- Middle leg of a three-phase transformer core. It carries the flux for 4 V a turn at 60 Hz.
- Loss and hum must stay low: no more than 1.6 T.
- Datum: the leg's centre; x right, y rearward, z up, in mm.
- Yokes above and below are stacks 120 deep, with their near faces at z = ±166. Each has a 90° notch, 42.5 deep on average, to take the leg's end. From packet to packet the notch is up to 6 deeper or shallower, in steps of 3. There are 20 packets, each 6 thick; from front to rear the notch goes from 6 shallower to 6 deeper and back, twice.
- A coil slides over it: bore 87 x 132.7, with wedges of about 6.35 driven in at front and rear.
- The coil weighs about 20 kg, so a 2 g knock in freight adds 400 N sideways.
- The winding beside it may reach 180 °C. Core and coils are varnished and baked together.
- Yearly need: 2,000.

Flux density fixes the section. At 85 x 120 mm, with 96% of it steel, the leg runs at 4 / (4.44 x 60 x 0.0102 x 0.96) = 1.53 T. That section also leaves 1 mm on each side in the coil's bore, and room for the wedges.

Grain-oriented steel loses least when the flux follows its grain. So the leg is a stack of strips cut lengthwise from the roll, and the flux turns only at the ends. There each strip comes to a 90° point, which meets the yoke along two 45° joints.

If all joints lay in one plane, the flux would have to cross an air gap right through the stack. The strips therefore come in five lengths, 405 to 429 mm from tip to tip, and each end steps to and fro by 3 mm at a time. Flux passes a gap through the neighbouring strips, which lowers loss and hum. That works only where neighbours differ in length, so the length changes at every second strip: the stack has 249 packets, each of two 0.23 mm strips and 0.48 mm thick. In packets of 6 mm, like those of the yokes in the brief, about 25 strips have their joints in line, and most have no neighbour to carry the flux past the gap.

Those yokes don't fit this leg. Their designer is asked to step them likewise, in 249 packets: from front to rear the notch goes from 6 mm shallower to 6 mm deeper and back, 31 times. The designer of the outer legs is asked for the same packets and steps. The order is the same from front and rear, so a yoke or an outer leg can be turned round and still fit. The stack is laid dry; clamps and varnish hold it.

CAD program (build123d, mm):

```python
"""Core centre leg."""

from build123d import *

LEG_W, STACK, LEG_PITCH, WINDOW_H = 85, 120, 200, 332  # 1.53 T
YOKE_L, CORE_H = 2 * LEG_PITCH + LEG_W, WINDOW_H + 2 * LEG_W
LAP_STEPS = (-6, -3, 0, 3, 6)  # how far the strips of a leg run on past the mitre
LAPS = 31 * (LAP_STEPS + LAP_STEPS[-2:0:-1]) + LAP_STEPS[:1]  # to and fro through the stack, the same from front and rear
PACKET = STACK / len(LAPS)  # two strips of 0.23


def centre_leg_strip(lap):
    x, z = LEG_W / 2, WINDOW_H / 2 + lap
    return [(-x, -z), (0, -z - x), (x, -z), (x, z), (0, z + x), (-x, z)]


strip = centre_leg_strip

with BuildPart() as stack:
    for k, lap in enumerate(LAPS):
        with BuildSketch(Plane.XZ.offset(k * PACKET - STACK / 2)):
            Polygon(*strip(lap), align=None)
            Rectangle(YOKE_L, CORE_H, mode=Mode.INTERSECT)
    extrude(amount=PACKET)  # all packets at once

result = stack.part
```
